- Cushions the lead end of a drone's battery pack against a metal stop.
- Pack end: flat, 64 mm wide and 90 mm high, corners rounded by 5 mm. Thick leads leave it from 79.8 mm upwards.
- Stop: upright sheet 3.5 mm from the pack's end, reaching 9.8 mm above the pack's underside. It covers only the 28 mm of width nearest the neighbouring pack.
- Straps hold the pack down; the stop only keeps it from creeping lengthwise.
- Packs are lifted in and out several times a day, and the pad must travel with its pack.
- 400 a year.

Since the pad must travel with the pack, it is self-adhesive foam, stuck to the pack's end. Laser cutting needs no tool.

It is 3 mm thick. In a gap of 3.5 mm that leaves 0.5 mm, so the pack drops in without scraping the pad off, yet can hardly creep.

The pad measures 50 × 76 mm and starts 3 mm above the pack's lower edge. Its top then lies at 79 mm, just under the leads. It stays 7 mm inside each side of the pack, clear of the rounded edges where glue would lift. The stop meets it over 21 mm of width and nearly 7 mm of height, less one rounded corner. Corners are rounded by 8 mm, because square ones peel first when packs are handled.

CAD program (CadQuery, mm):

```python
"""End pad, drawn lying flat: x runs across the pack's end, y up it, z away from it.
The origin is the middle of the glued face, 41 mm above the pack's underside."""

import cadquery as cq

PAD = (50, 76, 3)


def make_pad(length, width, thick, radius=3):
    return (
        cq.Workplane("XY")
        .rect(length, width)
        .extrude(thick)
        .edges("|Z")
        .fillet(radius)
    )


result = make_pad(*PAD, radius=8)
```
